- The fixed core of a propeller motor whose outside turns. It carries bearings and stator and bolts to an arm.
- Heights start at the arm's surface.
- Arm: four M3 screws on a 19 mm circle come up 5 mm from below. Their places lie at 45° to the arm. A central 8 mm opening gives access to the shaft screw.
- Bearings: two, 5 x 11 x 5 mm, at 4 to 9 mm and 19 to 24 mm. Inner rings are 6.9 mm across and must turn freely.
- Stator: 14 mm bore, from 9 to 24 mm, bonded on. Its windings hang down to 6.3 mm.
- Three leads leave flat along the arm.
- Lift 44 N, which pushes the lower bearing upward; torque 0.64 N m.
- Made 20,000 times a year.

Bearings and stator must share one axis to keep a small air gap even, so the part is turned first and its foot milled after. 7075-T6 gives strong M3 threads at low weight.

The bearings go in from opposite ends. Between them a land of 9.6 mm bore stops both outer rings and clears the inner ones; the lower bearing pushes against it under lift. Seats are 10.99 mm, a light press. Round the upper seat the tube is 1.5 mm thick.

The tube measures 13.96 mm, which leaves 0.02 mm all round for adhesive, and a 15.4 mm shoulder sets the stator's height. The foot is 5.5 mm thick, enough for 5 mm of screw and 0.8 mm below the windings. It is cut to four lobes, 7 mm wide, so the leads pass between them. Peak torque puts only 17 N on each screw.

The model, in CadQuery:

```python
"""Motor base."""

import math
import cadquery as cq

MOTOR_PCD = 19  # standard motor foot, four M3
FOOT_H, FOOT_HUB_D, LOBE_W, FOOT_R = 5.5, 17, 7, 2.2
SHOULDER_D, TUBE_D, LAND_D, BASE_H = 15.4, 14, 9.6, 24
BEARING_D = 11
BEARING_W = 5
SEAT_BORE = BEARING_D - 0.01  # light press fit N7
Z_BEARINGS = (4, BASE_H - BEARING_W)
LEAD_IN, GLUE_PLAY = 0.3, 0.04
STATOR_H = 15
Z_STATOR = BASE_H - STATOR_H


def revolved(points):
    """A section (radius, z) revolved about z."""
    return cq.Workplane("XZ").polyline(points).close().revolve(360, (0, 0, 0), (0, 1, 0))


def foot():
    """The hub with its four lobes, on the diagonals."""
    length = MOTOR_PCD + LOBE_W
    return (
        cq.Workplane("XY")
        .circle(FOOT_HUB_D / 2)
        .extrude(FOOT_H)
        .union(cq.Workplane("XY").slot2D(length, LOBE_W).extrude(FOOT_H))
        .union(cq.Workplane("XY").slot2D(length, LOBE_W, 90).extrude(FOOT_H))
        .edges("|Z")
        .filter(lambda e: abs(math.hypot(e.Center().x, e.Center().y) - FOOT_HUB_D / 2) < 0.01)
        .fillet(FOOT_R)
        .rotate((0, 0, 0), (0, 0, 1), 45)
    )


seat, land, tube, c = SEAT_BORE / 2, LAND_D / 2, (TUBE_D - GLUE_PLAY) / 2, LEAD_IN
lower, upper = Z_BEARINGS[0] + BEARING_W, Z_BEARINGS[1]

body = revolved([(0, FOOT_H), (SHOULDER_D / 2, FOOT_H), (SHOULDER_D / 2, Z_STATOR), (tube, Z_STATOR), (tube, BASE_H - c),
                 (tube - c, BASE_H), (0, BASE_H)])
bore = revolved([(0, 0), (seat + c, 0), (seat, c), (seat, lower), (land, lower), (land, upper), (seat, upper), (seat, BASE_H - c),
                 (seat + c, BASE_H), (0, BASE_H)])
motor_holes = (
    cq.Workplane("XY")
    .rarray(MOTOR_PCD / math.sqrt(2), MOTOR_PCD / math.sqrt(2), 2, 2)
    .circle(1.5)  # M3
    .extrude(FOOT_H)
)

result = foot().union(body).cut(bore).cut(motor_holes)
```
